Clamping piece on top of a carbon fibre propeller, drone with four rotors, so 2,000 a year.

The propeller's hub is 20 mm across and 4 mm thick. Datum is its upper face on the rotor's axis. Two M3 button-head screws, 10 mm long with heads 5.7 mm across, pass through at x ±6 and go into the motor below, where they may reach no more than 5.2 mm under the hub. A centring pin of 3.97 mm comes up through the hub and ends 1.5 mm above the datum.

The propeller pulls up with 31 N at most and takes 0.7 N m. The laminate must not be crushed under the screw heads. The customer takes the propellers off for transport, so the piece will be handled often and must not cut fingers.

Without it, two screw heads would press on about 35 mm² of laminate. The disc covers the hub's whole face, but is too thin to press evenly on it: the force widens at some 30° from the rim of each head, to 7.4 mm across, and so presses on about 70 mm², twice as much. A screw tightened to 1 N m pulls with some 1.7 kN; that makes 47 MPa, and a carbon laminate bears over 100 across its plies.

It is 21 mm across, half a millimetre past the hub all round, and 1.5 mm thick. With the 4 mm hub that makes 5.5 mm, so a 10 mm screw reaches 4.5 mm into the motor and stays within the 5.2 allowed. The centring pin passes a 4.1 mm bore and ends flush with the top.

The upper edge is bevelled down to 0.7 mm. The flat that remains is 18.5 mm across, and the heads reach out to 17.7, so they sit fully on it.

It is turned from 6061 bar, and the two 3.2 mm holes are drilled in a jig. Tumbling takes the sharp edges off. In the wet, bare aluminium corrodes against carbon fibre, so the disc is then anodised all over, some 10 µm thick, and sealed. Half of that grows outward and closes the holes by 0.01 mm, which leaves the centring pin 0.12 mm of play in its bore.

CAD program (build123d, mm):

```python
"""Propeller disc. Sizes are before anodising, which closes the holes by 0.01."""

from build123d import *

M3_CLEAR = 3.2
PROP_PITCH = 12
PROP_PILOT = 4.1
DISC_OUTSIDE, DISC_INSIDE = [(21, 0), (21, 0.7), (18.5, 1.5)], [(PROP_PILOT, 0), (PROP_PILOT, 1.5)]


def outline(points, plane=Plane.XY, inset=0, corner=0):
    with BuildSketch(plane) as sketch:
        Polygon(*points, align=None)
        if inset:
            offset(amount=-inset, kind=Kind.INTERSECTION)
        if corner:
            fillet(sketch.vertices(), corner)
    return sketch.sketch


def section(outside, inside=None):
    """Half the section of a turned piece, to revolve about z."""
    inside = inside or [(0, outside[0][1]), (0, outside[-1][1])]
    return outline([(d / 2, z) for d, z in [*outside, *inside[::-1]]], Plane.XZ)


with BuildPart() as disc:
    revolve(section(DISC_OUTSIDE, DISC_INSIDE))
    with GridLocations(PROP_PITCH, 0, 2, 1):
        Cylinder(M3_CLEAR / 2, 9, mode=Mode.SUBTRACT)

result = disc.part
```
